On each of a drone's four motors, a one-piece carbon propeller is held down by four M4 button-head screws. We want something between the screw heads and the carbon; 400 a year.

The propeller's hub is 40 across and 10 thick, with a 10 mm bore and four holes on a 23 mm circle. The screws go on into the motor's hub. A 9.95 mm spigot on the shaft comes up through the bore and ends 2.5 above the propeller. The heads are 7.6 across.

In the worst case the propeller pulls upward with 260 N; motor torque peaks at 5 N m. It is wet, spins at up to 3,900 rpm, and crews may take the propeller off for transport, so it has to go back on centre.

Four small heads would bite into the laminate, so a round plate spreads their force over the propeller's hub. All the lift passes through it: 260 N is 65 N a screw.

It is 34 across, which carries the 7.6 heads on their 23 circle with more than 1 mm to spare at the edge. At 2.5 thick it ends flush with the shaft's spigot. The 10 mm bore fits that spigot, so the plate goes back on centre each time and adds little imbalance. The screw holes are 4.5, so the spigot does the centring and not the screws.

A disc like this is turned from 6061 bar and parted off, and its four holes are drilled in a jig. The upper edge has a 0.4 chamfer for the fingers that handle it. Anodising keeps detergent off the metal.

The model, in FreeCAD:

```python
"""Propeller plate."""

import math
import FreeCAD as App
import Part
from FreeCAD import Vector

M4_CLEAR = 4.5
LEAD_IN = 0.4
HUB_D = 34
PROP_BORE = 10
PROP_PCD = 23
PROP_PLATE_T = 2.5


def on_circle(d, count=4, start=45):
    turns = [math.radians(start + 360 * k / count) for k in range(count)]
    return [(d / 2 * math.cos(t), d / 2 * math.sin(t)) for t in turns]


def bore(d, places, depth):
    """Round holes (or bosses) from a plane along its normal."""
    return [Part.makeCylinder(d / 2, depth, Vector(x, y, 0)) for x, y in places]


part = Part.makeCylinder(HUB_D / 2, PROP_PLATE_T)
top_edges = [e for e in part.Edges if e.CenterOfMass.z > PROP_PLATE_T - 0.01]
part = part.makeChamfer(LEAD_IN, top_edges)
part = part.cut(bore(PROP_BORE, [(0, 0)], PROP_PLATE_T))
part = part.cut(bore(M4_CLEAR, on_circle(PROP_PCD), PROP_PLATE_T))

result = part
Part.show(result)
```
